The operator's controls sit on a door at the upper front of a trim and form machine. Its field is 1,083 mm wide and 402 high; positions are x/z from the field's lower left corner.
- Touch panel: cut-out 260 x 202 at 543/178.
- Eight buttons at x 373 and 713, z 90.5, 151.5, 212.5 and 273.5, and a stop button at 713/332, all in 22.3 holes.
- Lamp switch: cut-out 22 x 30 at 373/332. Two 10 mm plugs at 54/64 and 54/354.
- Weld-on hinge knuckles, pins at x 1,065.5, z 82 and 312, 8 behind the front. The door must stop at 90 degrees; each hinge arm has a stop face 12 beside its pin.
- A 40 N magnetic catch at 110/370.5, its face 1.5 behind the front.
- An 850 long steel cable tray is welded inside, along the bottom.
- Clean room, 40 a year.

Nine round controls, a touch panel and a switch have to line up on one face, so the door is a single sheet with every opening cut by the laser before folding. DC01 steel suits the magnetic catch, which pulls straight on the back of the sheet, and it takes the welded knuckles and cable tray. At 1.5 mm thick its back lies on the catch's face.

The door measures 1,081.5 x 396 mm. That leaves 1.5 mm on the hinge side, 4 below and 2 above.

All four edges fold back 20 mm. The folds stiffen the long sheet against a push on a button. The one beside the hinges also ends 12 mm behind the pins, so at 90 degrees it lands on the stop faces of the hinge arms. The folds stop 3 mm short of each corner, so they do not run into each other.

Powder coating follows the welding and covers the welds.

The catch holds the door with 40 N, and the gaps round it, 4 mm at most, are too narrow for fingers. So a cut-out of 38 x 100 mm at 48/202, between the two plugs, takes a snap-in recessed pull, the same as on the machine's other doors.

The part in build123d (millimetres):

```python
"""Hood door. The origin is the middle of its front, at 540.75/202 in the brief's field; x runs to the right, y up and z out of the front.
The constants are places in the machine, where the field's lower left corner lies at 502/1378."""

from build123d import *

def row(count, pitch, middle=0):
    """Evenly spaced values about a middle."""
    return [middle + (k - (count - 1) / 2) * pitch for k in range(count)]


CENTRE = [(0, 0)]
WIDTH = 1625
EAVES = 1380
HOOD = 1780
CORNER = 40
LEFT_SEAM, RIGHT_SEAM = 505, 1045
SKIN = 1.5
SIDE_GAP, TOP_GAP = 1.5, 2  # from a seam's middle to a door's edge
DOOR_DEEP = 20
HOOD_LEFT = LEFT_SEAM - SIDE_GAP - SKIN
RIGHT_SPAN = (RIGHT_SEAM + SIDE_GAP, WIDTH - CORNER - SIDE_GAP)
HOOD_SPAN = (HOOD_LEFT, RIGHT_SPAN[1])
TOPMOST = (EAVES + TOP_GAP, HOOD - TOP_GAP)
SCREEN_CUT = (260, 202)
SCREEN_Z = 1556
BUTTON_X = (RIGHT_SEAM - 170, RIGHT_SEAM + 170)
BUTTON_Z, STOP_Z = row(4, -61, 1560), 1710
BUTTON_HOLE = 22.3  # IEC 60947-5-1
ROCKER_CUT = (22, 30)
PULL_CUT, PULL_IN = (38, 100), 48  # for the recessed pull; its middle from the door's free edge
HOOD_PLUGS, PLUG_HOLE = [(556, 1442), (556, 1732)], 10
ADD, CUT = Mode.ADD, Mode.SUBTRACT
HANGING = (Align.CENTER, Align.CENTER, Align.MAX)
CALLOUTS = []  # each hole as a drawing calls it out: place, diameter, depth, kind, pitch, lead-in


def top(z, points=CENTRE):
    """Places on a face that looks up. Each place's z points out of the face."""
    return [Pos(x, y, z) for x, y in points]


def shifted(points, x=0, y=0):
    return [(u + x, v + y) for u, v in points]


def slab(size, z0, z1, r=0, at=CENTRE, mode=ADD, turn=0):
    """Rectangles with corners of radius r, extruded from z0 to z1."""
    with BuildSketch(Plane.XY.offset(z0)) as sketch:
        with Locations(*at):
            if r:
                RectangleRounded(size[0], size[1], r, rotation=turn)
            else:
                Rectangle(size[0], size[1], rotation=turn)
    extrude(sketch.sketch, amount=z1 - z0, mode=mode)


def prism(axis, outline, start, end, mode=ADD):
    """An outline of corners (u, v) or (u, v, radius), extruded along x (u, v = y, z), y (x, z) or z (x, y)."""
    plane, sign = {"x": (Plane.YZ, 1), "y": (Plane.XZ, -1), "z": (Plane.XY, 1)}[axis]
    with BuildSketch(plane.offset(sign * start)) as sketch:
        Polygon(*[corner[:2] for corner in outline], align=None)
        for u, v, radius in [corner for corner in outline if len(corner) == 3]:
            fillet(sketch.vertices().sort_by_distance((u, v, 0))[0], radius)
    extrude(sketch.sketch, amount=end - start, dir=plane.z_dir * sign, mode=mode)


def folded(line, t):
    """The section of a sheet that lies to the right of a line. Bends have an inside radius of t, or of a corner's third number."""
    points = [Vector(*corner[:2]) for corner in line]
    ways = [(b - a).normalized() for a, b in zip(points, points[1:])]
    sides = [Vector(way.Y, -way.X) for way in ways]
    near, far = [line[0]], [tuple(points[0] + sides[0] * t)[:2]]
    for corner, point, before, after in zip(line[1:], points[1:], sides, sides[1:]):
        inside = corner[2] if len(corner) == 3 else t
        radii = (inside + t, inside) if before.cross(after).Z < 0 else (inside, inside + t)
        near.append((*corner[:2], radii[0]))
        far.append((*tuple(point + (before + after) * (t / (1 + before.dot(after))))[:2], radii[1]))
    return near + [line[-1], tuple(points[-1] + sides[-1] * t)[:2]] + far[::-1]


def bore(places, d, depth, kind="plain", pitch=0, lead=0):
    CALLOUTS.extend((place, d, depth, kind, pitch, lead) for place in places)
    with Locations(*places):
        Cylinder(d / 2, depth, align=HANGING, mode=CUT)
        if lead:
            Cone(d / 2, d / 2 + lead, lead, align=HANGING, mode=CUT)


def middle(span):
    return (span[0] + span[1]) / 2


def extent(span):
    return span[1] - span[0]


def door_pan(span, tier):
    """A sheet with four edges folded back and relieved corners."""
    width, height = extent(span), extent(tier)
    for axis, across, along in (("y", width, height), ("x", height, width)):
        section = folded([(-across / 2, -DOOR_DEEP), (-across / 2, 0), (across / 2, 0), (across / 2, -DOOR_DEEP)], SKIN)
        prism(axis, section, 2 * SKIN - along / 2, along / 2 - 2 * SKIN)


def cut_out(size, at, r=0):
    slab(size, -SKIN, 0, r, [at], CUT)


def on_door(span, tier, points):
    return shifted(points, -middle(span), -middle(tier))


screen, rocker = on_door(HOOD_SPAN, TOPMOST, [(RIGHT_SEAM, SCREEN_Z), (BUTTON_X[0], STOP_Z)])
with BuildPart() as door:
    door_pan(HOOD_SPAN, TOPMOST)
    cut_out(SCREEN_CUT, screen)
    cut_out(ROCKER_CUT, rocker)
    cut_out(PULL_CUT, (PULL_IN - extent(HOOD_SPAN) / 2, 0))
    bore(top(0, on_door(HOOD_SPAN, TOPMOST, [(x, z) for x in BUTTON_X for z in BUTTON_Z] + [(BUTTON_X[1], STOP_Z)])), BUTTON_HOLE, SKIN)
    bore(top(0, on_door(HOOD_SPAN, TOPMOST, HOOD_PLUGS)), PLUG_HOLE, SKIN)

result = door.part
```
